A folding propeller's two blades swing on upright pins held at the bottom by a hub; this part holds the tops. About the rotor axis, the pins stand 29 mm out on opposite sides. Each ends in a shoulder with a 5.95 mm spigot 2.3 mm high, tapped M4 for a screw with a 7.6 mm head. Between them the hub's centre post, 39 x 14 mm, is level with the shoulders, and two M3 screws go down through it from above this part, 9 mm either side of the axis. At full speed each pin's top is pulled outward with 850 N. It spins in rain and spray mist, and 600 are needed a year.

The two pulls oppose each other, so the part is a tie bar. I mill it from 7075-T6 plate, 2.5 mm thick, and anodise it.

That thickness stands 0.2 mm above the spigots, so each M4 screw clamps the plate onto the pin's shoulder and not onto the spigot's end. The 6 mm pin holes fit closely round the spigots, which take the pull directly.

The ends are rounded to 8 mm radius, which leaves 5 mm of metal round each pin hole. Between them the bar narrows to 12 mm, inside the 14 mm post, with 6 mm fillets at the change. The weakest section is at the 6 mm centre hole: (12 − 6) × 2.5 = 15 mm², so 850 N gives 57 MPa. That is low for 7075 and leaves room for fatigue. Two 3.4 mm holes pass the M3 screws.

CAD program (FreeCAD, mm):

```python
"""Hub plate."""

import math
import FreeCAD as App
import Part
from FreeCAD import Vector

CLEAR = {3: 3.4, 4: 4.5}
HUB_PCD = 18
PIVOT_R = 29
EYE_R = 9
HUB_POST = (39, 14)
HUB_PLATE_T = 2.5
BLADE_SPIGOT = (6, 2.3)
Z = Vector(0, 0, 1)
BOTH = (1, -1)


def dog_bone(end_r, waist):
    r = 6  # fillet between waist and ends
    h = waist / 2
    dx = math.sqrt((end_r + r) ** 2 - (h + r) ** 2)
    centre = Vector(PIVOT_R - dx, h + r, 0)
    to_end = Vector(dx, -(h + r), 0).normalize()
    on_waist = centre + Vector(0, -r, 0)
    on_end = centre + to_end * r
    middle = centre + (to_end + Vector(0, -1, 0)).normalize() * r

    def at(p, sx, sy):
        return Vector(sx * p.x, sy * p.y, 0)

    # counterclockwise from the lower left of the waist
    edges = []
    for s in BOTH:
        edges += [
            Part.LineSegment(at(on_waist, -s, -s), at(on_waist, s, -s)).toShape(),
            Part.Arc(at(on_waist, s, -s), at(middle, s, -s), at(on_end, s, -s)).toShape(),
            Part.Arc(at(on_end, s, -s), Vector(s * (PIVOT_R + end_r), 0, 0), at(on_end, s, s)).toShape(),
            Part.Arc(at(on_end, s, s), at(middle, s, s), at(on_waist, s, s)).toShape(),
        ]
    return Part.Face(Part.Wire(edges))


def make_hub_plate():
    p = dog_bone(EYE_R - 1, HUB_POST[1] - 2).extrude(Z * HUB_PLATE_T)
    for spots, d in (([(s * PIVOT_R, 0) for s in (-1, 0, 1)], BLADE_SPIGOT[0]), ([(s * HUB_PCD / 2, 0) for s in BOTH], CLEAR[3])):
        for x, y in spots:
            p = p.cut(Part.makeCylinder(d / 2, HUB_PLATE_T + 2, Vector(x, y, -1)))
    return p


result = make_hub_plate()
Part.show(result)
```
